A nozzle throws water sideways from a robot into plant pots, directly above an ultrasonic sensor. The bracket holds the nozzle on the robot's side wall and keeps drips off the sensor.

Datum: the wall's outer face, at the height of the nozzle's axis; mm.

- Nozzle holder: a foot 24 wide, from 6 to 21 out, whose underside is 5.25 below the axis. It is cemented down.
- Nozzle tip: 59 out. Knocks of 40 N act on it, downward or backward.
- Wall: flat, at least 46 wide, ending 12 below the axis. It has an M3 screw hole 20 below the axis.
- Sensor: two cans 16 across and 23 apart, centred 65 below the axis, standing 6 out of the wall.
- Always damp. One bracket a year.

Shelf, wall web and sensor visor can all be one strip, which saves joints where water runs. I laser-cut it from 3 mm acrylic and bend it hot over a form, twice, at 3 mm inside radius.

The 46 mm width covers the cans' 39 mm with 3.5 mm to spare at each side, and it gives the bend its strength. A knock downward makes 40 x 57 / (46 x 3² / 6) = 33 MPa there, about 43 with the curvature. Acrylic breaks near 70, so the bracket should survive a knock, but not repeated ones.

The shelf is 21 mm long, just enough for the holder. The web is cemented to the wall, and one M3 screw holds it meanwhile. The visor, 15 mm long, slopes down 20 degrees so that drips run off beyond the cans. Its outer corners are rounded to 8 mm.

The part in FreeCAD (millimetres):

```python
"""Left nozzle bracket.

The origin is the shelf's heel, on the wall's outer face and 5.25 below the nozzle's axis; x points out from the wall, z up.
Names that end in _Z are heights above the ground.
"""

import math
import FreeCAD as App
import Part
from FreeCAD import Vector

WALL = 3
PLATE = 4
M3_CLEAR = 3.4
FLOOR_Z = 56
LOWER_H = 84
FLOOR_TOP = FLOOR_Z + PLATE
DECK_Z = FLOOR_TOP + LOWER_H
DECK_TOP = DECK_Z + PLATE
PORT_H = 83
NOZZLE_Z = DECK_TOP + PORT_H
NOZZLE_D = 6.5
STAY_D = 2
SADDLE_RISE = NOZZLE_D / 2 + STAY_D
BRACKET_T, BRACKET_W, SHELF_L, VISOR_Z, VISOR_L, VISOR_DROP, VISOR_R = WALL, 46, 21, 177, 15, 20, 8
SHELF_Z = NOZZLE_Z - SADDLE_RISE
BRACKET_SCREW_Z = {-1: 197, 1: 211}
SIDES = (-1, 1)
AHEAD = Vector(1, 0, 0)


def sin(degrees):
    return math.sin(math.radians(degrees))


def cos(degrees):
    return math.cos(math.radians(degrees))


def nearest(shape, *points):
    return [min(shape.Edges, key=lambda e: e.CenterOfMass.distanceToPoint(p)) for p in points]


side = 1

t, web = BRACKET_T, SHELF_Z - VISOR_Z
heel, bend = Vector(0, 0, 0), Vector(0, 0, -web)
tip = Vector(VISOR_L * cos(VISOR_DROP), 0, -web - VISOR_L * sin(VISOR_DROP))
tip_top = tip + Vector(sin(VISOR_DROP), 0, cos(VISOR_DROP)) * t
crook = Vector(t, 0, -web + t * math.tan(math.radians(90 - VISOR_DROP) / 2))
armpit = Vector(t, 0, -t)
section = Part.Face(Part.makePolygon([heel, bend, tip, tip_top, crook, armpit, Vector(SHELF_L, 0, -t), Vector(SHELF_L, 0, 0), heel]))
section.translate(Vector(0, -BRACKET_W / 2, 0))
part = section.extrude(Vector(0, BRACKET_W, 0))
part = part.makeFillet(t, nearest(part, crook, armpit))
part = part.makeFillet(2 * t, nearest(part, heel, bend))
middle = (tip + tip_top) * 0.5
part = part.makeFillet(VISOR_R, nearest(part, *[Vector(middle.x, way * BRACKET_W / 2, middle.z) for way in SIDES]))
part = part.cut(Part.makeCylinder(M3_CLEAR / 2, t, Vector(0, 0, BRACKET_SCREW_Z[side] - SHELF_Z), AHEAD))

result = part
Part.show(result)
```
